The optics, drawer and electronics of a plate reader stand on this deck, which is the floor of its dark chamber and its protective earth. From the front left of six M4 bosses, x right and y back, the others lie at (290, 0), (-10, 294), (230, 294), (380, 294) and (380, 188) mm; 3 mm pins locate the chamber's walls at (-64, 142) and (308, 142) and the photodiode bar at (183, 25) and (183, 104); the drawer's rail centres on (139.5, 124), its motor at (-38, 150) tensions an endless belt, and a duct below blows warm air up at (109, 57) and (246, 57). The housing leaves x -70 to 455 and y -40 to 318, but spills drain where x exceeds 315 and y is below 150; the rail brings 1.85 N m; at most 3 kg, 800 a year.

Walls, rail and photodiodes must keep their places relative to each other, so they all share one flat plate. I laser-cut it from 5 mm 5052 aluminium. It weighs about 0.141 m² × 5 mm × 2680 kg/m³ = 1.9 kg; steel of the same thickness would weigh 5.5 kg, well over the limit.

The thickness gives each M3 thread ten turns, so most parts screw straight into the plate without nuts. The laser cuts the outline and air openings. Threads and pin holes are drilled in a jig, because a laser-cut edge is too rough for a press fit. The pin holes are reamed to 2.98 mm for 3 mm pins, and two more pins give the rail an edge to lie against.

The motor's holes are slots with 3 mm of travel, to tension the belt. The front right corner is cut away, 138 × 190 mm, so that spills fall past the deck. Black anodising absorbs stray light; the earth studs' seats stay bare for contact.

The model, in CadQuery:

```python
"""Chassis. The brief's datum, the front left boss, lies at (100, 58) here; z = 0 is the deck's top."""

import cadquery as cq

CHASSIS_BOSSES = [(100, 58), (390, 58), (90, 352), (330, 352), (480, 352), (480, 246)]
DECK, DECK_T = 60, 5
DOWEL_TIGHT = 2.98
STOP_SEAT = 5.98
MID_Y = 126  # middle of doorway, plate and beams
HOOD_X = (32, 412)
END_T = 8
END_XS = (HOOD_X[0] + END_T / 2, HOOD_X[1] - END_T / 2)
END_SCREWS = [(x, y) for x in END_XS for y in (58, 162, 216)]
WALL_DOWELS = [(x, 200) for x in END_XS]
DUCT_Y, DUCT_X, DUCT = 115, 230, (320, 54, 18)
BAFFLE_XS, BAFFLE = (172, 346), (94, 82, 26)
HEATER_X = 165
PROBE_AT = (BAFFLE_XS[1], 155)
DUCT_SCREWS = [(DUCT_X + s * (DUCT[0] / 2 + 6), DUCT_Y + y) for s in (-1, 1) for y in (-18, 18)]
BAFFLE_SCREWS = [(x + s * (BAFFLE[0] / 2 + 6), MID_Y + s * 24) for x in BAFFLE_XS for s in (-1, 1)]
HEATER_SCREWS = [(HEATER_X + x, DUCT_Y) for x in (-31, 31)]
SHIELD_SCREWS = [(75, DUCT_Y - 30), (75, DUCT_Y + 30)]
GROMMETS, GROMMET_D = [(250, 153), (345, 272), (370, 247), (235, 254)], 18
STROKE_IN = 123
READ_X = 271
GUIDE_X = 239.5
GUIDE_Y = 182
CARRIAGE_X = 221
CARRIAGE_L = 45.4
GUIDE_W = 12
GUIDE_HOLES = [(25 * k, 0) for k in range(-6, 7)]
MOTOR_X = 62
BELT_Y = 208
BELT_SPAN = 330
STOP_AT = (CARRIAGE_X - CARRIAGE_L / 2 - STROKE_IN - 3, GUIDE_Y)
SENSOR_HOLES = [(-10, 0), (10, 0)]
MOTOR_HOLES = [(x, y) for x in (-13, 13) for y in (-13, 13)]  # NEMA 14
MONO_AT = (138, 314, DECK)
SLIT_X = 21
SLIT_Y = 20
MONO_SCREWS = [(-65, 0), (-22, -26), (-22, 26)]
ARM_R = 40
FLAG_R, ANCHORS = 34, [(-14, 0), (-14, 44)]
HOME_Y = -3  # the grating's home sensor sits 3 in front of the grating's axis
ACTUATOR_Y = -42
BRACKET_HOLES = [(-23, 3.5), (23, 3.5)]
SOURCE_AT = (MONO_AT[0] + SLIT_X, MONO_AT[1] + SLIT_Y, DECK)
LAMP_X = 56
SOURCE_SCREWS, LAMP_HOLES = [(28, -13), (48, 13)], [(x, y) for x in (12, 86) for y in (-27, 27)]
BAR_SCREWS = [(-30, -44), (12, 24)]
BAR_DOWELS = [(12, -43), (12, 36)]
SUPPLY_AT, SUPPLY_HOLES = (466.5, 294.5, DECK), [(x, y) for x in (-58.5, 58.5) for y in (-38.5, 38.5)]
BOARD_AT = (413, 233, DECK + 50)
BOARD_HOLES = [(x, y) for x in (6, 130) for y in (6, 117)]
BACK_Y = 375
BACK_SCREWS = [(385, 362), (460, 362), (535, 362)]
EARTHS = [(345, 318), (330, 334)]


def shifted(places, by):
    return [(x + by[0], y + by[1]) for x, y in places]


GUIDE_SCREWS = shifted([GUIDE_HOLES[k] for k in (0, 2, 4, 7, 10, 12)], (GUIDE_X, GUIDE_Y))
GUIDE_DOWELS = [(GUIDE_X + x, GUIDE_Y - GUIDE_W / 2 - 1.5) for x in (-140, 140)]  # the rail is pushed against them
BRACKET_SCREWS = shifted(BRACKET_HOLES, (MONO_AT[0] + ARM_R - 1, MONO_AT[1] + ACTUATOR_Y))
GRATING_SENSOR = (MONO_AT[0] + FLAG_R, MONO_AT[1] + HOME_Y)
DECK_DOWELS = WALL_DOWELS + shifted(BAR_DOWELS, (READ_X, MID_Y))

tapped = (GUIDE_SCREWS + DUCT_SCREWS + BAFFLE_SCREWS + HEATER_SCREWS + BRACKET_SCREWS + SHIELD_SCREWS + BACK_SCREWS
          + shifted(BOARD_HOLES, BOARD_AT) + shifted(MONO_SCREWS + ANCHORS[1:], MONO_AT)
          + shifted(LAMP_HOLES, (SOURCE_AT[0] + LAMP_X, SOURCE_AT[1])) + shifted(SENSOR_HOLES, GRATING_SENSOR)
          + [(MOTOR_X + BELT_SPAN, BELT_Y)])
clearance = (END_SCREWS + shifted(SUPPLY_HOLES, SUPPLY_AT) + shifted(SOURCE_SCREWS, SOURCE_AT)
             + shifted(BAR_SCREWS, (READ_X, MID_Y)))

corners = [(HOOD_X[0], 42, 2), (HOOD_X[1], 42, 2), (HOOD_X[1], 232, 3), (550, 232, 5), (550, BACK_Y, 5), (HOOD_X[0], BACK_Y, 5)]
chassis = cq.Workplane("XY").polyline([c[:2] for c in corners]).close().extrude(-DECK_T)
for x, y, r in corners:
    chassis = chassis.edges(cq.selectors.NearestToPointSelector((x, y, -DECK_T / 2))).fillet(r)

chassis = (
    chassis
    .pushPoints(tapped).hole(3)
    .pushPoints(CHASSIS_BOSSES + EARTHS + [PROBE_AT]).hole(4)
    .pushPoints(DECK_DOWELS + GUIDE_DOWELS).hole(DOWEL_TIGHT)
    .pushPoints(clearance).hole(3.4)
    .pushPoints([STOP_AT]).hole(STOP_SEAT)
    .pushPoints(GROMMETS).hole(GROMMET_D)
    .pushPoints([MONO_AT[:2]]).hole(12)
)

for xs, wide in (((46, 58), 60), ((202, 216), 40), ((316, 376), 24)):  # air outlet, and inlets under the baffles
    opening = (
        cq.Workplane("XY", origin=(sum(xs) / 2, DUCT_Y, 0))
        .rect(xs[1] - xs[0], wide)
        .extrude(-DECK_T)
        .edges("|Z").fillet(4)
    )
    chassis = chassis.cut(opening)

chassis = (
    chassis
    .pushPoints([(MOTOR_X, BELT_Y)]).slot2D(3 + 22.4, 22.4).cutBlind(-DECK_T)
    .pushPoints(shifted(MOTOR_HOLES, (MOTOR_X, BELT_Y))).slot2D(3 + 3.6, 3.6).cutBlind(-DECK_T)
)

result = chassis
```
